- Brings light from LEDs in five places on a board to a round indicator on the front of a server's drive carrier.
- Datum: indicator axis and the front of the floor it sits on.
- Tube round it: 8.5 mm bore, 3 mm deep, closed in front by a smoked cap.
- Floor: five 2.0 holes, one on the axis and four at a radius of 3, at 45 degrees to the vertical.
- Board face 12 mm behind the datum, lamps on its front.
- The cap shows a ring between radii 2.6 and 4, in four parts, and a window in the middle.
- Two legs of the cap, 1.3 wide, pass from 2.7 to 3.85 above and below the axis.
- Light must not spread freely between the five signs. UL 94 V-0; one per carrier, 200,000 a year.

Five separate pipes would be five small parts to place by hand, so they are one moulding in clear PC V-0. Each pipe is 1.8 across at the floor and 11 long. It ends 1 mm from the board, which leaves room for the lamps.

The four outer pipes open into ring segments between radii 2 and 4, behind the cap's ring. A cross of gaps 1.7 wide separates the segments and gives the cap's legs 0.2 on each side. Only four spokes, 1.1 square, tie them to the middle pipe, so little light crosses over.

The segments stand 2.9 high in a tube 3 deep. Floor and cap therefore hold the guide with 0.1 of play, or 0.25 when the cap stands out by the 0.15 that its legs allow, and it needs no fastening. The mould is polished and parts behind the segments; the pipes taper by half a degree to release.

CAD program (CadQuery, mm):

```python
"""Light guide. Five clear pipes, shut in behind the cap. Four end in the ring's segments; spokes tie them to the status pipe.
The indicator's axis is x = z = 0. The floor's front, the brief's datum, is y = 5, and y grows toward the board."""

from math import cos, radians, sin
import cadquery as cq

draft = 0.5
face_y = 2
tower_y = 5
play = 0.2
cap_d = 10.5
ring_r = (2.6, 4)
pipe_r, pipe_d, pipe_hole, pipe_end, spoke = 3, 1.8, 2, 16, 1.1  # light guide
snap_w = 1.3
pipes = [(0, 0)] + [(pipe_r * cos(radians(a)), pipe_r * sin(radians(a))) for a in range(45, 360, 90)]


def front(y):
    """The plane across the carrier at y; it faces the front."""
    return cq.Workplane("XZ", origin=(0, y, 0))


segments = (
    cq.Sketch()
    .circle(ring_r[1])
    .circle(pipe_r - pipe_hole / 2, mode="s")
    .rect(cap_d, snap_w + 2 * play, mode="s")
    .rect(snap_w + 2 * play, cap_d, mode="s")
    .circle(pipe_d / 2)
)
spokes = cq.Sketch().rect(2 * pipe_r, spoke, angle=45).rect(2 * pipe_r, spoke, angle=-45)

guide = front(tower_y).placeSketch(segments).extrude(tower_y - face_y - 0.1, taper=draft)
guide = guide.union(front(tower_y).placeSketch(spokes).extrude(spoke))
guide = guide.union(
    cq.Workplane("ZX", origin=(0, tower_y, 0))
    .pushPoints(pipes)
    .circle(pipe_d / 2)
    .extrude(pipe_end - tower_y, taper=draft)
)

result = guide
```
